Design the sprung front landing gear for a 25 kg aircraft that lands vertically on hard pads, 40 sets a year. It hangs under a flat belly 265 mm above the ground, on a block that is 132 mm wide across the aircraft and 50 mm long. Four 6 mm shoulder screws with rubber cushions hold it, at 48 mm to each side of the centre line and 11 mm fore and aft; they let it rock on the block's ends. The feet stand 458 mm apart and wear nylon glides, 1.5 mm thick underneath and 25 mm wide inside. In the hardest landing each foot takes an estimated 320 N and slides outward, to about 240 mm from the block's end. There must be no lasting bend, and the maker has no furnace.

One bow makes both legs, so its whole length can spring and no joint sits at the bend. The strip is 6 mm 7075-T6 aluminium, for its yield of 503 MPa.

Without a furnace it must bend in its hard state. An inside radius of 60 mm strains the surface by 6 / (120 + 6) = 4.8%, which this alloy takes cold. The bends start 67.7 mm from the centre line, just outside the block.

The moment is greatest at the block, so the strip is widest there: 44 mm, narrowing to 28 mm through the bends and 22 mm at the feet, which enter the glides. At the holes 30 mm of width remains, with a modulus of 180 mm³. The worst landing gives 320 N x 0.24 m / 180 mm³ = 427 MPa, or 1.18 on yield; a drop test must confirm it.

The holes are 7 mm, so the bow can tilt on its 6 mm shoulders. They are drilled after bending.

The part in build123d (millimetres):

```python
"""Front legs. z = 0 is the belly's underside, 265 above the ground; x runs across the aircraft and y forward, both from the middle of the four holes."""

import math
from build123d import *

BELLY_Z = 265
LEG_T = 6
FOOT_W = 22
FOOT_R = 5
LEG_BEND, BEND_SECTIONS = 10 * LEG_T, 8  # an inside radius that 7075-T6 takes cold
SHOE_T = 1.5
LEG_HOLE, LEG_BOLTS = 7, [(x, y) for x in (-48, 48) for y in (-11, 11)]
FRONT_LEGS = (802, 110, 229, 44, 28)


def stations(start, end, count):
    return [start + (end - start) * k / count for k in range(count + 1)]


def leg_line(legs):
    """The splay of a leg, and the straight lengths of half the strip: under the belly, and down the leg."""
    _, shoulder, track, *_ = legs
    splay = math.atan2(BELLY_Z - LEG_T, track - shoulder)
    lead = (LEG_BEND + LEG_T) * math.tan(splay / 2)
    return math.degrees(splay), shoulder - lead, (BELLY_Z - SHOE_T - LEG_BEND - LEG_T + LEG_BEND * math.cos(splay)) / math.sin(splay)


def leg_frame(legs):
    """On the inner face of the right leg, where the bend ends; x runs down to the foot."""
    splay, flat, _ = leg_line(legs)
    return Pos(flat, 0, -LEG_BEND - LEG_T) * Rot(0, splay, 0) * Pos(0, 0, LEG_BEND)


legs = FRONT_LEGS

(splay, flat, reach), (width, knee) = leg_line(legs), legs[3:]
bend = Axis((flat, 0, -LEG_BEND - LEG_T), (0, 1, 0))
with BuildPart() as bow:
    for angle, tapered in zip(stations(0, splay, BEND_SECTIONS), stations(width, knee, BEND_SECTIONS)):
        with BuildSketch(Plane(Pos(bend.position) * Rot(0, 90 + angle, 0) * Pos(-LEG_BEND - LEG_T / 2, 0, 0))):
            Rectangle(2 * LEG_T, tapered)
    loft()
    with BuildSketch(Plane.YZ.offset(flat)) as section:
        Rectangle(width, LEG_T, align=(Align.CENTER, Align.MAX))
    revolve(axis=bend, revolution_arc=splay, mode=Mode.INTERSECT)
    extrude(section.sketch, flat, dir=(-1, 0, 0))
    with BuildSketch(Plane(leg_frame(legs))) as leg:
        Polygon((0, -knee / 2), (reach, -FOOT_W / 2), (reach, FOOT_W / 2), (0, knee / 2), align=None)
        fillet(leg.vertices().group_by(Axis.X)[-1], FOOT_R)
    extrude(amount=LEG_T)
    mirror(about=Plane.YZ)
    with Locations(*LEG_BOLTS):
        Hole(LEG_HOLE / 2)

result = bow.part
```
